Two people lift a water cannon's steel pedestal off a robot's deck, one at each sloping leg. Each leg needs something to hold.

- The leg is a plate 230 mm wide and 6 mm thick. Measure from its middle line, at the height of the grip.
- Cut-outs to keep clear of: a slot reaching 60 mm to each side, from 10 to 28 mm above, and windows whose tops end 22 mm below.
- Two gussets, 6 mm thick, stand on the leg's outside, 55 mm to each side. They taper upward and run out 10 mm below.
- A hand in a fire glove needs 40 mm behind the grip and 130 mm along it.
- One hand may pull with 500 N.
- It is fixed for good and painted with the pedestal, and it must not cut a glove.
- Rain, spray and soot.
- Two for each robot, 80 a year.

I fold the handle from a strip of 6 mm S235, the leg's own thickness and an easy weld to it. Round bar would feel better in the hand, but its ends would have to be trimmed square to the leg. A strip comes off the laser ready, and two bends make it a U.

The strip is 28 mm wide, centred on the grip, so it passes 8 mm above the windows. Its legs stand 196 mm apart between centres, outside the slot and 14 mm inside the leg's edges. That leaves 190 mm for the hand and 47 mm behind the grip, or 45 mm where the gussets' tips reach behind its lower edge.

With 500 N at mid-span and the ends taken as free, the bar bends with 24.5 N m. On a section of 28 × 6 mm that is 146 MPa, below the steel's 235. The welded legs lower it further. The bends have an 8 mm inside radius, and the cut edges are broken by 0.3 mm before painting to spare the gloves.

The model, in build123d:

```python
"""Pedestal handle. It stands on the leg's outer face at z = 0; z points away from the leg and y up its slope."""

import math
from build123d import *

PEDESTAL_T = 6
FRONT = Plane.XZ  # sketches in x and z; its normal points to -y


def route(corners, closed=False):
    """A wire through corners (x, y) or (x, y, r): r > 0 rounds the corner, r < 0 chamfers it."""
    points, ends, edges = [Vector(c[0], c[1]) for c in corners], [], []
    for k, p in enumerate(points):
        r = corners[k][2] if len(corners[k]) > 2 else 0
        back, on = (points[k - 1] - p).normalized(), (points[(k + 1) % len(points)] - p).normalized()
        half = math.acos(max(-1, back.dot(on))) / 2
        leg = r / math.tan(half) if r > 0 else -r
        ends.append((p + back * leg, p + on * leg))
        if k and (ends[k - 1][1] - ends[k][0]).length > 1e-6:
            edges.append(Edge.make_line(ends[k - 1][1], ends[k][0]))
        if r > 0:
            edges.append(Edge.make_three_point_arc(ends[k][0], p + (back + on).normalized() * (r / math.sin(half) - r), ends[k][1]))
        elif r < 0:
            edges.append(Edge.make_line(*ends[k]))
    if closed and (ends[-1][1] - ends[0][0]).length > 1e-6:
        edges.append(Edge.make_line(ends[-1][1], ends[0][0]))
    return Wire(edges)


def outline(*corners):
    """The face inside a closed route."""
    area = sum(a[0] * b[1] - a[1] * b[0] for a, b in zip(corners, corners[1:] + corners[:1]))
    face = Face(route(corners if area > 0 else corners[::-1], closed=True))
    return face if face.normal_at().Z > 0 else -face


def folded(t, radius, *line):
    """The section of a sheet of thickness t whose middle follows the line, with that inner bend radius."""
    points, sides = [Vector(*p) for p in line], {1: [], -1: []}
    for k, p in enumerate(points):
        before = (p - points[k - 1] if k else points[1] - p).normalized()
        after = (points[k + 1] - p).normalized() if k + 1 < len(points) else before
        across = Vector(-(before + after).Y, (before + after).X) / (1 + before.dot(after)) * (t / 2)
        turn = before.cross(after).Z
        for side, corners in sides.items():
            corners.append(((p + across * side).X, (p + across * side).Y, 0 if abs(turn) < 1e-9 else radius + t * (turn * side < 0)))
    return outline(*sides[1], *sides[-1][::-1])


with BuildPart() as handle:
    with BuildSketch(FRONT):
        add(folded(PEDESTAL_T, 8, (-98, 0), (-98, 50), (98, 50), (98, 0)))
    extrude(amount=14, both=True)

result = handle.part
```
